Background: a drone's landing leg hangs from two side plates under the hub's lower deck. A thin deck alone would flex under the leg's moment, so each side plate needs a brace up to the upper deck.

- The decks are 54 mm apart, face to face.
- Datum: inboard screw of the side plate, x outward. Its two M3 screws stand at x 0 and 40. They are driven from above, through this part and the lower deck, before the upper deck goes on.
- The upper deck has two M3 clearance holes at x 8 and 15, on the same line.
- A standing leg applies 52 N m in the plane of the screws, shared by two braces. Landing shocks come on top.
- 600 a year.

Each brace takes 26 N m. Across 54 mm that is a push of about 480 N between the decks, so the part is really a short cantilever: wide at the foot, narrower at the top.

A foot 10 mm high and 48 mm long spreads the load over both lower screws. From it a web 31 mm wide rises to a 15 mm head. At the web's root, 480 N x 44 mm gives 21 N m on 961 mm³, or 22 MPa. That leaves 7075 a wide margin for landing shocks.

The web stands between the two lower screws and clears both heads, so a driver reaches them straight from above. The head has two M3 threads, 9 mm deep.

It is all one outline, 6 mm thick, milled in a vise, turned over and faced. Only the holes need a jig.

Where the web's outboard edge meets the foot, a sharp corner couldn't be milled, so it has a 1.5 mm radius, which a 3 mm cutter leaves. That radius runs out 1.0 mm from the web, and the 5.7 mm screw head starts at 1.15 mm, so the head sits flat.

CAD program (CadQuery, mm):

```python
"""Hub brace. Stands over a side plate (cheek), and passes the leg's moment into both decks.

x is measured from the leg's pivot, so the brief's datum, the inboard screw, is at x = 14; z = 0 is the lower deck's upper face.
"""

import cadquery as cq

PITCH = {3: 0.5, 4: 0.7, 5: 0.8, 6: 1.0, 7: 0.75, 8: 1.25, 16: 1.0}
CLEAR = {3: 3.4, 4: 4.5, 6: 6.4, 8: 8.4}
HUB_GAP = 54
CHEEK_T = 6
CHEEK_SCREW_XS, BRACE_SCREW_XS, BRACE_FOOT, BRACE_EDGE = (14, 54), (22, 29), 10, 4


def tapped(body, points, d, depth):
    """Blind threads, with the tap drill 2.5 pitches deeper."""
    core, deep = (d - PITCH[d]) / 2, depth + 2.5 * PITCH[d]
    section = [(0, 0), (d / 2, 0), (d / 2, -depth), (core, -depth), (core, -deep), (0, -deep - 0.6 * core)]
    tool = cq.Workplane("XZ").polyline(section).close().revolve(360, (0, 0), (0, 1))
    for p in points:
        body = body.cut(tool.translate(p))
    return body


(inner, outer), e = CHEEK_SCREW_XS, BRACE_EDGE
side = [
    (inner - e, 0),
    (outer + e, 0),
    (outer + e, BRACE_FOOT),
    (outer - e, BRACE_FOOT),
    (BRACE_SCREW_XS[1] + e, HUB_GAP),
    (inner + e, HUB_GAP),
    (inner + e + 1, BRACE_FOOT),
    (inner - e, BRACE_FOOT),
]
brace = (
    cq.Workplane("XZ")
    .polyline(side)
    .close()
    .extrude(CHEEK_T / 2, both=True)
    .edges(cq.selectors.NearestToPointSelector((outer - e, 0, BRACE_FOOT)))
    .fillet(1.5)  # the outboard radius ends just short of the screw head
    .edges(cq.selectors.NearestToPointSelector((inner + e + 1, 0, BRACE_FOOT)))
    .fillet(1.6)
)
brace = brace.cut(
    cq.Workplane("XY")
    .pushPoints([(x, 0) for x in CHEEK_SCREW_XS])
    .circle(CLEAR[3] / 2)
    .extrude(BRACE_FOOT)
)
brace = tapped(brace, [(x, 0, HUB_GAP) for x in BRACE_SCREW_XS], 3, 9)

result = brace
```
